- Top and rear of the box around a torch-weaving drive, 140 mm long and 137 mm high.
- Datum: middle of the box's underside, x to the front.
- Rear: at x = -70 it lies flat against another unit; nothing may stand proud. That unit covers y = -66 to 86, up to z = 108.
- Base: rear face at x = -67.72, M3 threads at y = 0 and ±70, z = 4.77.
- Inner wall: top at z = 134.72, M4 threads at (22.6, ±63.5).
- Side panels: inner faces at y = ±89.72. Their brackets mount on the rear at y = ±81.72, z = 23 and 113, with M2.5 screws.
- 50-way plug in the rear: opening 54.6 x 13 mm, centred at y = 10, z = 87; M2.5 threads 30.55 mm each side.
- From the top hang a 60 g choke (M4) at (-40, -60) and an adjusting screw at (-10, -68). The screw turns in the top together with a sleeve of 7 x 2.5 mm, and pulls down with up to 95 N.
- Dust, spatter. 200 a year.

Top and rear in one bent sheet leave no joint along the upper rear edge, and the plug, choke and adjusting screw are built onto it aside. It is 2.28 mm 5052, which bends well, with a 2.5 mm inside radius. It is 179.44 mm wide, so its ends meet the side panels' inner faces.

Every screw in the rear is countersunk, since that face lies against the next unit. The countersinks are made after bending. On the top, plain 4.5 mm holes do for the M4 screws.

The adjusting screw's hole is 7.3 mm. Its sleeve is 2.5 mm long and so stands 0.22 mm longer than the sheet is thick; the screw can be tightened on the sleeve and still turns. Its pull acts 33 mm from the screws of the inner wall, which holds the top up.

The rear wall has only the holes that its screws and the plug need. The next unit covers that wall from y = -66 to 86 and up to z = 108. Spare holes at y = -70 would lie 4 mm beyond its side, and one at z = 108 at its top edge, and they would let dust and spatter into the box.

The part in build123d (millimetres):

```python
"""Weaver cover. Top and rear wall."""

from build123d import *

X, Y, Z = Vector(1, 0, 0), Vector(0, 1, 0), Vector(0, 0, 1)
BOTH = (-1, 1)
CUT = Mode.SUBTRACT
SHEET, PLATE, BEND_R = 2.28, 6.35, 2.5
CLEAR = {2.5: 2.9, 3: 3.4, 4: 4.5, 5: 5.5, 6: 6.6, 8: 9}
SUNK_HEAD = {2.5: 5.5, 3: 6.3, 4: 8.96, 6: 13.44, 8: 17.92}  # where the head's cone runs out: ISO 7046 to M3, ISO 10642 above
BRACKET_HOLE = 8
BUS_CUTOUT = (13, 54.6)
BUS_SCREW = 30.55
DRIVE_Y = 7
FRONT_BUS_Z = 87
WEAVER_L, WEAVER_W, WEAVER_H, WEAVER_Y = 140, 184, 137, -3
WEAVER_REAR = SHEET - WEAVER_L / 2
WEAVER_IN_Y = WEAVER_W / 2 - SHEET
BASE_T = 9.53
WALL_T = 9.53
SIDE_SCREW_ZS, TOP_SCREW_Y, BASE_SCREW_YS = (23, 113), 63.5, (-70, 0, 70)
ARM_X = 38.1
TRACK_X = ARM_X - PLATE / 2
WHEEL_W = 11.13
WHEEL_GAP = 2
WALL_FRONT = TRACK_X - WHEEL_W / 2 - WHEEL_GAP
WALL_MID = WALL_FRONT - WALL_T / 2
THUMB_AT, INDUCTOR_AT = (-10, -68), (-40, -60)
SLEEVE_D = 7


def at(origin, up=Z, across=None):
    """The place whose z axis is up and whose x axis is across."""
    return Plane(origin=origin, x_dir=across, z_dir=up).location


def drill(points, out, d, depth, mouth=None):
    """Holes into a face that looks along out, countersunk to the diameter mouth."""
    with Locations(*(at(p, out) for p in points)):
        Cylinder(d / 2, depth, align=(Align.CENTER, Align.CENTER, Align.MAX), mode=CUT)
        if mouth:
            Cone(d / 2, mouth / 2, (mouth - d) / 2, align=(Align.CENTER, Align.CENTER, Align.MAX), mode=CUT)


def sink(points, out, thread, depth):
    drill(points, out, CLEAR[thread], depth, SUNK_HEAD[thread])


def polygon(points, plane=Plane.XY, rounds=()):
    """A sketch through points; rounds gives (corner number, radius)."""
    with BuildSketch(plane) as sketch:
        with BuildLine():
            Polyline(*points, close=True)
        make_face()
        for corner, radius in rounds:
            fillet(sketch.vertices().sort_by_distance((*points[corner], 0))[0], radius)
    return sketch.sketch


def folded(path, plane, t=SHEET, r=BEND_R):
    """The section of a bent sheet that lies to the left of path."""
    points = [Vector(p) for p in path]
    ways = [(b - a).normalized() for a, b in zip(points, points[1:])]
    lefts = [Z.cross(w) for w in (ways[0], *ways, ways[-1])]
    other = [p + (a + b) * (t / (1 + a.dot(b))) for p, a, b in zip(points, lefts, lefts[1:])]
    rounds = []
    for k in range(1, len(points) - 1):
        leftward = ways[k - 1].cross(ways[k]).Z > 0
        rounds += [(k, r + t * leftward), (2 * len(points) - 1 - k, r + t * (not leftward))]
    return polygon([(p.X, p.Y) for p in points + other[::-1]], plane, rounds)


def on(place, points, z=0):
    """Points of a place's xy plane, lifted by z, in the frame that the place stands in."""
    return [(place * Pos(x, y, z)).position for x, y in points]


WEAVER_BRACKETS = [(Vector(WEAVER_REAR, s * WEAVER_IN_Y, z), X, Y * -s) for s in BOTH for z in SIDE_SCREW_ZS]


def wall_screw(heel, wall, panel):
    return heel + panel * BRACKET_HOLE - wall * SHEET, -wall


def bracket_holes(brackets):
    for point, out in (wall_screw(*b) for b in brackets):
        sink([point], out, 2.5, SHEET)


def bus_opening(place):
    """The cut-out and screw holes for a 50-way connector whose bushes lie at place, under the sheet."""
    with Locations(place):
        Box(*BUS_CUTOUT, 2 * SHEET, mode=CUT)
    sink(on(place, [(0, s * BUS_SCREW) for s in BOTH], SHEET), place.z_axis.direction, 2.5, SHEET)


WEAVER_BUS = at((WEAVER_REAR, DRIVE_Y - WEAVER_Y, FRONT_BUS_Z), -X, Z)
COVER_PATH = [(WEAVER_L / 2, WEAVER_H), (-WEAVER_L / 2, WEAVER_H), (-WEAVER_L / 2, 0)]

with BuildPart() as cover:
    extrude(folded(COVER_PATH, Plane.XZ), WEAVER_IN_Y, both=True)
    bracket_holes(WEAVER_BRACKETS)
    bus_opening(WEAVER_BUS)
    drill(on(Pos(), [(WALL_MID, -TOP_SCREW_Y), (WALL_MID, TOP_SCREW_Y), INDUCTOR_AT], WEAVER_H), Z, CLEAR[4], SHEET)
    drill([(*THUMB_AT, WEAVER_H)], Z, SLEEVE_D + 0.3, SHEET)
    sink([(-WEAVER_L / 2, y, BASE_T / 2) for y in BASE_SCREW_YS], -X, 3, SHEET)

result = cover.part
```
